A syringe pump's frame stands on this block, which also holds the lower ends of its guides. Datum: the drive screw's axis at the mounting face; x right, y back, z up, in mm.

- Four M4 screws come from below at x = ±15, y = -17 and 13, and carry the whole pump.
- Two 10 mm guide rods, ground to 9.975 mm and 120 mm long, stand at (±19.5, -5). Their lower ends lie at z = 1.
- The screw's end runs in a 4 x 9 x 4 bearing whose top is at z = 16.
- A front plate lies on y = -22.5, with M3 screws at x = ±25.5, z = 8.
- Board standoffs, M3, stand on y = 22 at x = ±23, z = 8.
- Cover halves bear on x = ±29, with M3 screws at y = 7, z = 8.
- The pump's slide can press on rubber stops on the top face with up to 240 N. The front plate carries this back up to the motor.
- Indoor use; 800 pieces a year.

Neighbours bear on this piece from all six sides, so a solid block of 6061-T6, 58 x 44.5 x 16 mm, is simpler than anything built up. It is milled, and the threads in its edges are tapped in a jig.

The rods pass into 10.03 mm bores and are bonded there over 15 mm. The 0.055 mm of play would let a rod lean by 0.4 mm at its top, so the bond cures with the pump's slide on both rods, which lines them up. The bearing drops into a 4 mm deep seat from above. Behind it a 7 mm hole runs through, so that the seat's shoulder touches only the outer ring.

The M4 threads are 9 mm deep with 2.1 mm of drill run-out, which leaves 4.9 mm of metal under the top face. The side threads are 6.5 mm deep, and their holes end 8 mm in, clear of the rod bores. The 240 N on the stops leaves by the front plate's two M3 screws, with 120 N of shear on each. The stops stand 17.5 mm behind the plate, so the load also tips the block with 4.2 N m. The feet can't take this up, since the load runs in a loop within the pump. At worst the two screws hold it alone, 7.5 mm above the plate's lower edge at z = 0.5, with 280 N of pull on each; an M3 screw of A2-70 yields above 2.2 kN.

CAD program (CadQuery, mm):

```python
"""Lower block. The brief's datum lies at (0, 304, 304) here."""

import cadquery as cq

SIDES = (-1, 1)
PITCH = {3: 0.5, 4: 0.7}
CORE = {3: 2.5, 4: 3.3}  # tap drills
BEARING = (4, 9, 4)
BEARING_SEAT = 9.02
FIT = 0.03  # seats are reamed so much under size to grip a dowel, or over size for a ground rod to slide or to be bonded
ROD_D = 10
FACE_Y, FACE_T, FRAME_HALF, FRAME_BACK, FACE_SCREW_X = 277.5, 4, 29, 326, 25.5
FRAME_Y = FACE_Y + FACE_T
PUMP_FLOOR_Z = (304, 320)
PUMP_SCREW_Y = 304
PUMP_RODS = [(s * 19.5, 299) for s in SIDES]
PUMP_FEET = [(s * 15, y) for y in (287, 317) for s in SIDES]
SHELL_SCREW = (311, 312)
PUMP_BOARD_SCREW_X = 23
PUMP_AXIS = (0, PUMP_SCREW_Y)


def tapped(mouths, points, size, depth):
    """Threads at their major diameter; a blind one is drilled three pitches deeper."""
    drilled = depth + round(3 * PITCH[size], 1)
    threads = mouths.pushPoints(points).circle(size / 2).extrude(depth)
    return threads.union(mouths.pushPoints(points).circle(CORE[size] / 2).extrude(drilled))


low, high = PUMP_FLOOR_Z
middle = (low + high) / 2

# The plain block
lower = (
    cq.Workplane("XY", origin=(-FRAME_HALF, FRAME_Y, low))
    .box(2 * FRAME_HALF, FRAME_BACK - FRAME_Y, high - low, centered=False)
    .edges("|Z")
    .fillet(0.5)
)

# Reamed seats for the rods and the bearing, with a lead-in at each mouth
lower = (
    lower.faces(">Z")
    .workplane(origin=(0, 0, 0))
    .pushPoints(PUMP_RODS)
    .hole(ROD_D + FIT)
    .pushPoints([PUMP_AXIS])
    .cboreHole(7, BEARING_SEAT, BEARING[2])
)
lower = (
    lower.faces("<Z or >Z")
    .edges("%CIRCLE")
    .filter(lambda e: e.radius() > 4)
    .chamfer(0.4)
)

# For the face plate and for the board's standoffs
front = cq.Workplane("ZX", origin=(0, FRAME_Y, middle))
back = cq.Workplane("XZ", origin=(0, FRAME_BACK, middle))
lower = lower.cut(tapped(front, [(0, s * FACE_SCREW_X) for s in SIDES], 3, 7))
lower = lower.cut(tapped(back, [(s * PUMP_BOARD_SCREW_X, 0) for s in SIDES], 3, 7))

# For the feet and the shell
lower = lower.cut(tapped(cq.Workplane("XY", origin=(0, 0, low)), PUMP_FEET, 4, 9))
for s, plane in zip(SIDES, ("YZ", "ZY")):
    side = cq.Workplane(plane, origin=(s * FRAME_HALF, *SHELL_SCREW))
    lower = lower.cut(tapped(side, [(0, 0)], 3, 6.5))

result = lower
```
